The left half of a split saddle seat needs a stiff shell under its foam, 3,000 a year. Its own frame leans outward by 25 degrees, with the origin 102.5 mm from the seat's centreline; u runs outward and y to the tail. Foam and cover add 13.4 mm round the edge, and the finished halves must stay 5 mm apart, so the shell's edge keeps at least 16 mm from the centreline. Below, it is carried by a 4 mm steel spine near u = −27, from y = −60 to 145, and by 3 mm ribs running outward from it at about y = 50, as far as u = 70, and at y = 113, as far as u = 50. A sitter may put 1,200 N on this half alone, around u = 55, y = 50. Air must escape from the foam.

A thigh needs a surface that curves both ways, and such a shell is also much stiffer than a flat plate. At 3,000 a year a press tool is justified, so the pan is blanked and pressed from 2 mm S355 sheet and welded to spine and ribs.

It is about 350 mm long and 200 wide, with a narrow nose and a broad tail. Its inner edge stays about 18 mm from the centreline. All curves are large and nothing is undercut along the press stroke. The edge is left plain, without a flange.

Three 6 mm holes let the foam's air out and also locate the pan in the welding jig. They lie clear of spine and ribs.

With 1,200 N near the outer edge I estimate up to 300 MPa locally, against 355. That is a thin margin, which a load test must confirm.

The model, in FreeCAD:

```python
"""Left pan."""

import math
import FreeCAD as App
import Part
from FreeCAD import Vector

NET_W, NET_L = 280, 420
SADDLE_NET = [  # heights of the pan's control net; rows from nose to tail, columns from the gap outward
    [108, 8, -16, -223, -363],
    [-110, 83, 115, -198, -216],
    [-215, -69, 15, -6, 13],
    [-29, -46, -8, 59, 57],
    [25, 39, 80, 91, 110]]
PAN_EDGE = [(-86, -119), (-104, -170), (-71, -180), (-59, -143), (-13, -102), (64, -42), (114, 31),
            (97, 106), (45, 156), (-32, 183), (-104, 173), (-80, 124), (-67, 18), (-78, -72)]  # control points of its outline
PATCHES = [5, 21, 33, 44, 53, 61]  # the points of the outline, counted on past its start, between which nose, flank, tail, heel and inner side lie
PAN_T = 2
VENT_D, VENTS = 6, [(0, -15), (10, 10), (0, 35)]  # they let the foam's air out, and take the welding jig's pilots


def saddle(p, up=0):
    """The point `up` above the pan's top face, over the place p of its plan."""
    def height(u, v):
        weight = lambda i, t: math.comb(4, i) * t ** i * (1 - t) ** (4 - i)
        return sum(z * weight(i, u / NET_W + 0.5) * weight(j, v / NET_L + 0.5) for j, row in enumerate(SADDLE_NET) for i, z in enumerate(row))
    z = height(p.x, p.y)
    normal = Vector(z - height(p.x + 0.01, p.y), z - height(p.x, p.y + 0.01), 0.01)
    normal.normalize()
    return Vector(p.x, p.y, z) + normal * up


def saddle_sheet(up):
    grid = [[saddle(Vector(u, v, 0), up) for v in range(-200, 201, 10)] for u in range(-120, 121, 10)]
    surface = Part.BSplineSurface()
    surface.interpolate(grid)
    return surface.toShape()


def pan_outline():
    """A closed, smooth curve, with one spline for each patch."""
    c = [Vector(x, y, 0) for x, y in PAN_EDGE]
    poles = (c[-3:] + c[:-3]) * 2  # two laps, as the last patch runs past the start
    knots = [4.0 * k for k in range(len(poles) + 1)]  # four points of the outline to a span
    curve = Part.BSplineCurve()
    curve.buildFromPolesMultsKnots(poles, [1] * len(knots), knots, True, 3)
    edges = []
    for a, b in zip(PATCHES, PATCHES[1:]):
        patch = curve.copy()
        patch.segment(a, b)
        edges.append(patch.toShape())
    return Part.Wire(edges)


def make_right_pan():
    vents = [Part.makeCylinder(VENT_D / 2, 300, Vector(x, y, -150)) for x, y in VENTS]
    plan = Part.Face(pan_outline())
    down = Vector(0, 0, -300)
    pan = plan.extrude(Vector(0, 0, 150)).fuse(plan.extrude(Vector(0, 0, -150)))
    pan = pan.common(saddle_sheet(0).extrude(down))
    pan = pan.cut(saddle_sheet(-PAN_T).extrude(down))
    return pan.cut(vents)


result = make_right_pan().mirror(Vector(0, 0, 0), Vector(1, 0, 0))
Part.show(result)
```
